A rooftop cleaning carriage runs on two of these, 3,100 mm long. Measure up from the crossbars that carry the rail, and inward (toward the other rail) from the wheel's centre line.

- Wheels: 35 mm wide, 270 N each, running 40 mm up.
- Crossbars: 40 mm wide, 360 and 1,080 mm either side of mid-length. Their M6 bolts stand 29 mm inward. End stops use the same line, 1,462 mm from mid-length.
- Guide rollers: they run on a vertical face 20 mm inward and hang down to 12 mm.
- Storm hooks: each reaches outward to 10 mm from the centre line, its top 23.5 mm up. It must find something to catch on at 26 mm, and nothing else in its way.

Outdoors for years, uncoated if possible. 300 a year.

Wheel, roller, hook and bolt all want the same shape along the whole length, so this is an extrusion in 6063, sawn and drilled.

The head is 40 mm wide for the 35 mm tyre, and its inner face is the roller's track. Below 26 mm the wall steps back by 12 mm, which makes the lip for the hooks and leaves their tips 2 mm clear. A 3 mm foot reaches 18 mm past the head, so the M6 heads at 29 mm clear it and a driver comes straight down.

The inside is hollow, with walls of 2 to 3 mm. That leaves about 440 mm² and a second moment near 110,000 mm⁴. With 270 N midway between crossbars 720 mm apart, the rail bends 0.3 mm at about 10 MPa. The 6.6 mm holes go through the foot only. A shallow groove runs along the top.

The model, in CadQuery:

```python
"""Rail."""

import cadquery as cq

SIDES = (-1, 1)
CLEAR = {3: 3.4, 4: 4.5, 5: 5.5, 6: 6.6, 8: 9}
TRACK, GAUGE, RAIL, RAIL_FOOT, RAIL_FLANGE = 3100, 400, 40, 18, 3
TIE_PITCH = 720
TIE_YS = [(k - 1.5) * TIE_PITCH for k in range(4)]
RAIL_BOLT_X = (GAUGE - RAIL - RAIL_FOOT) / 2
STOP_BOLT = 88

RAIL_LIP = 26
RAIL_SECTION = [(-RAIL / 2 - RAIL_FOOT, 0), (20, 0), (20, RAIL), (2, RAIL), (1, RAIL - 1), (-1, RAIL - 1), (-2, RAIL), (-20, RAIL),
                (-20, RAIL_LIP), (-8, RAIL_LIP), (-8, RAIL_FLANGE), (-RAIL / 2 - RAIL_FOOT, RAIL_FLANGE)]
RAIL_HOLLOW = [(-6, 2.5), (18, 2.5), (18, 37), (-18, 37), (-18, 28), (-6, 28)]
RAIL_HOLE_YS = TIE_YS + [s * (TRACK / 2 - STOP_BOLT) for s in SIDES]

rail = (
    cq.Workplane("XZ")
    .polyline(RAIL_SECTION).close()
    .polyline(RAIL_HOLLOW).close()
    .extrude(TRACK / 2, both=True)
)
holes = (
    cq.Workplane("XY")
    .pushPoints([(RAIL_BOLT_X - GAUGE / 2, y) for y in RAIL_HOLE_YS])
    .circle(CLEAR[6] / 2)
    .extrude(RAIL_FLANGE)
)

result = rail.cut(holes)
```
